An indoor helium blimp carries its electronics in an open gondola. This part is one upright side of it and joins the deck to the hull. Heights are above the floor; x is forward from the part's middle.

- Deck: 3 mm thick, underside at 70, with two lugs 16 mm wide at x = ±20 that pass through this part.
- Cross former: 3 mm thick at x = 0, passing through, from about 50 up to its top edge at 66.
- Motor beam: a tenon 8 mm long fore and aft and 4 high, centred at x = -10, height 122. It sets the motors' pitch, which may be 1.5° off at most.
- Hull rail: 94 mm long, rebated for a 3 mm edge. Its seat is at 179 in the middle and falls 1.5° toward the nose.
- Motor leads pass outward at x = -17, height 107. Fingers must reach the plugs inside.
- Load: about 6 N down through the rail in a hard landing.
- Every gram counts against lift.
- Twenty a year.

The loads are small and the part is flat, so weight and slot positions decide it. I laser-cut it from 3 mm plywood, which fits the rail's rebate and needs no tooling.

The outline widens from 72 mm at the foot to 90 mm under the rail, and the top edge is cut at the rail's 1.5°. Slots for deck and former have 0.3 mm of play for glue. The former's slot is open at the bottom, because the former reaches below the plate's lower edge. The beam's slot is tighter, 8.2 × 4.2 mm: the tenon can then turn by 0.2 / 8, or 1.4°.

Three windows with 9 mm corners let leads and fingers through. They remove about 2,030 mm², or 4 g at 0.68 g/cm³. The strips left between openings and edges are nearly 8 mm or wider. The narrowest section is beside the two lower windows, where 33 × 3 mm of wood remains, so 6 N gives only 0.06 MPa.

CAD program (build123d, mm):

```python
"""Side plate. Drawn in x and height."""

import math
from build123d import *

HULL = Vector(-15, 0, 500)
HALF_LENGTH, HALF_HEIGHT, HALF_WIDTH = 900, 320, 295
EGG = 0.09  # how much fuller the nose is than the tail
PLY, SLOT = 3, 3.3
PLAY = SLOT - PLY
INSIDE = 48.5  # half the room between the side plates
OUTSIDE = INSIDE + PLY
PLATE_LOW, PLATE_FOOT, PLATE_HEAD = 58, 36, 45  # lower edge, half lengths below and above
TOP_WINDOW, TOP_WINDOW_Z = (42, 22), 145
LOW_WINDOW, LOW_WINDOW_X, LOW_WINDOW_Z = (22, 30), 18, 96
DECK_Z = 70
TAB = 16
LUG_X = 20
FORMER_NECK = 66
BEAM, BEAM_X, BEAM_Z = 4, -10, 122  # its arms are square
BEAM_TENON = 8
KEY_PLAY = 0.2
RAIL_OUT = 9
RAIL_CROWN = 4
RAIL_SLOPE = 11.5
TAPE_CLOSED = 2
SIDES = (1, -1)


def cos(degrees):
    return math.cos(math.radians(degrees))


def tan(degrees):
    return math.tan(math.radians(degrees))


def skin_point(x, y, way):
    """The smooth hull over (way = 1) or under (-1) a place of its own plan."""
    wide = (y / HALF_WIDTH) ** 2
    u = x / HALF_LENGTH - EGG * wide
    return Vector(x, y, way * HALF_HEIGHT * math.sqrt(1 - wide - u * u) * (1 + EGG * u))


def on_skin(x, y, way):
    """The tangent plane there, in the craft's frame, with z out of the hull and x toward the nose."""
    along = skin_point(x + 1, y, way) - skin_point(x - 1, y, way)
    across = skin_point(x, y + 1, way) - skin_point(x, y - 1, way)
    return Plane(HULL + skin_point(x, y, way), x_dir=along, z_dir=along.cross(across) * way)


RAIL_MID = (RAIL_OUT - PLY) / 2
SADDLE = on_skin(-HULL.X, OUTSIDE + RAIL_MID, -1)
SADDLE_TILT = round(math.degrees(math.asin(-SADDLE.x_dir.Z)), 1)
PLATE_TOP = round(SADDLE.origin.Z - RAIL_CROWN - TAPE_CLOSED / cos(RAIL_SLOPE), 1)


def corners_at(sketch, *points):
    return [v for v in sketch.vertices() if any((Vector(v.X, v.Y) - Vector(p)).length < 0.01 for p in points)]


low = [(-PLATE_FOOT, PLATE_LOW), (PLATE_FOOT, PLATE_LOW)]
with BuildPart() as plate:
    with BuildSketch() as outline:
        Polygon(*low, *((x, PLATE_TOP - x * tan(SADDLE_TILT)) for x in (PLATE_HEAD, -PLATE_HEAD)), align=None)
        fillet(corners_at(outline, *low), 5)
        with Locations((0, TOP_WINDOW_Z)):
            RectangleRounded(*TOP_WINDOW, 9, mode=Mode.SUBTRACT)
        with Locations([(s * LOW_WINDOW_X, LOW_WINDOW_Z) for s in SIDES]):
            RectangleRounded(*LOW_WINDOW, 9, mode=Mode.SUBTRACT)
        with Locations([(s * LUG_X, DECK_Z + PLY / 2) for s in SIDES]):
            Rectangle(TAB + PLAY, SLOT, mode=Mode.SUBTRACT)
        with Locations((0, PLATE_LOW)):
            Rectangle(SLOT, 2 * (FORMER_NECK - PLATE_LOW) + PLAY, mode=Mode.SUBTRACT)
        with Locations((BEAM_X, BEAM_Z)):
            Rectangle(BEAM_TENON + KEY_PLAY, BEAM + KEY_PLAY, mode=Mode.SUBTRACT)
    extrude(amount=PLY)

result = plate.part
```
